Two servo motors drive one gear wheel in a robot's shoulder. This part closes the gear room and carries both motors. The datum is the wheel's axis and the housing's outer face.

- Housing: bore ⌀600, twelve M10 threads on a 656 circle, the first 15° from x, and an O-ring in its face reaching out to ⌀623.
- Motors: 42 kg each, centred at (±164.5, −95), mounting face 25 mm outside the datum. Pilot ⌀114.3, four M12 screws on a 200 circle, at 45° to x, entering 17 mm. An O-ring in each motor's face reaches out to ⌀138.
- The pinions, ⌀84, must pass through with their motors and mesh at a centre distance of 190. The wheel, ⌀312, has its outer face 8 mm inside the datum.
- A spare opening for the same pilot at (0, 130), closed by a 174 mm square plate with four M8 at ±71.
- The room holds grease, and needs filling and draining.
- Number needed: 80 a year.

Gear mesh depends on where the motor pilots lie relative to the housing bore, so those features must be accurate; the rest is a flat disc. I cut it by plasma from 35 mm mild steel plate, ⌀690, and mill both faces flat, since the outer one holds the pinions square and the motors' O-rings seal on it. Then I mill a spigot of ⌀599.94 × 5 and three pilot bores of ⌀114.34. The 84 mm pinions pass through them.

The motor face at 25 mm plus the 5 mm spigot makes the finished plate 30 mm thick. That also suits the M12 motor threads: drill point included, their holes are about 29 mm deep and stay blind, so no grease creeps out along the screws.

The rim outside the spigot is flat and covers the housing's O-ring. The spare opening gets an O-ring groove of its own, since a plain plate closes it. Two M12 threads through the plate, one high and one low, take the fill and drain plugs.

The model, in CadQuery:

```python
"""Shoulder cover. z runs outward along the wheel's axis; the housing's outer face lies at z = 710."""

import math
import cadquery as cq

THREADS = {8: 1.25, 12: 1.75}
LEAD_IN = 1


def polar(radius, angle):
    return radius * math.cos(math.radians(angle)), radius * math.sin(math.radians(angle))


def ring(radius, count, start=0):
    """Evenly spaced points on a circle."""
    return [polar(radius, start + 360 * k / count) for k in range(count)]


def grid(xs, ys):
    return [(x, y) for x in xs for y in ys]


def tapped(at, spots, m, thread):
    """Tapped holes that run down from the point at, with their drilled tips."""
    r, depth = (m - THREADS[m]) / 2, thread + 3 * THREADS[m]
    hole = (
        cq.Workplane("XZ")
        .polyline([(0, 0.5), (m / 2, 0.5), (m / 2, -thread), (r, -thread), (r, -depth), (0, -depth - 0.6 * r)])
        .close()
        .revolve(360, (0, 0), (0, 1))
        .val()
    )
    return cq.Workplane("XY", origin=at).pushPoints(spots).eachpoint(lambda spot: hole.moved(spot), True)


MOTOR_PILOT = 114.3
MOTOR_FLANGE = 18
MOTOR_BOLTS = ring(100, 4, 45)
MOTOR_BOLT_LENGTH = 35
MODULE = 4
PINION_TEETH = 19
WHEEL_TEETH = 76
MOTOR_RADIUS = MODULE * (PINION_TEETH + WHEEL_TEETH) / 2
MOTOR_O_RING = 125
CORD_GROOVE = (6.5, 4)

HOUSING_TOP = 710
GEAR_ROOM = 300
COVER_RADIUS, COVER_FACE, COVER_T = 345, 735, 30
COVER_BOLTS = ring(328, 12, 15)
COVER_BOLT_HOLE = 11
SHOULDER_MOTOR_ANGLES = (-30, -150)
SHOULDER_MOTORS = [polar(MOTOR_RADIUS, a) for a in SHOULDER_MOTOR_ANGLES]
BLANK_AT = (0, 130)
BLANK_T = 3
BLANK_BOLTS = grid([-71, 71], [-71, 71])
BLANK_BOLT_LENGTH = 16
COVER_PLUGS = [(-150, 120), (0, -225)]

# The plate and the spigot that centres it in the housing
cover = (
    cq.Workplane("XY", origin=(0, 0, HOUSING_TOP))
    .circle(COVER_RADIUS)
    .extrude(COVER_FACE - HOUSING_TOP)
)
spigot = (
    cq.Workplane("XY", origin=(0, 0, COVER_FACE - COVER_T))
    .circle(GEAR_ROOM - 0.03)
    .extrude(HOUSING_TOP - COVER_FACE + COVER_T)
    .faces("<Z")
    .edges()
    .chamfer(LEAD_IN)
)
cover = cover.union(spigot)

# Bores for the motors' pilots, one of them blanked off
bores = (
    cq.Workplane("XY", origin=(0, 0, COVER_FACE - COVER_T - 1))
    .pushPoints([*SHOULDER_MOTORS, BLANK_AT])
    .circle(MOTOR_PILOT / 2 + 0.02)
    .extrude(COVER_T + 2)
)
cover = (
    cover.cut(bores)
    .faces(">Z")
    .edges(cq.selectors.RadiusNthSelector(0))
    .chamfer(LEAD_IN)
)

# The groove for the blank's O-ring
groove = (
    cq.Workplane("XY", origin=(*BLANK_AT, COVER_FACE - CORD_GROOVE[1]))
    .circle(MOTOR_O_RING / 2 + CORD_GROOVE[0])
    .circle(MOTOR_O_RING / 2)
    .extrude(CORD_GROOVE[1] + 0.5)
)
cover = cover.cut(groove)

# Through holes for the cover's screws and plugs
for spots, d in ((COVER_BOLTS, COVER_BOLT_HOLE), (COVER_PLUGS, 12)):
    holes = (
        cq.Workplane("XY", origin=(0, 0, COVER_FACE - COVER_T - 1))
        .pushPoints(spots)
        .circle(d / 2)
        .extrude(COVER_T + 2)
    )
    cover = cover.cut(holes)

# Tapped holes for the motors and the blank
for motor in SHOULDER_MOTORS:
    thread = MOTOR_BOLT_LENGTH - MOTOR_FLANGE + 2 * THREADS[12]
    cover = cover.cut(tapped((*motor, COVER_FACE), MOTOR_BOLTS, 12, thread))
thread = BLANK_BOLT_LENGTH - BLANK_T + 2 * THREADS[8]
cover = cover.cut(tapped((*BLANK_AT, COVER_FACE), BLANK_BOLTS, 8, thread))

result = cover
```
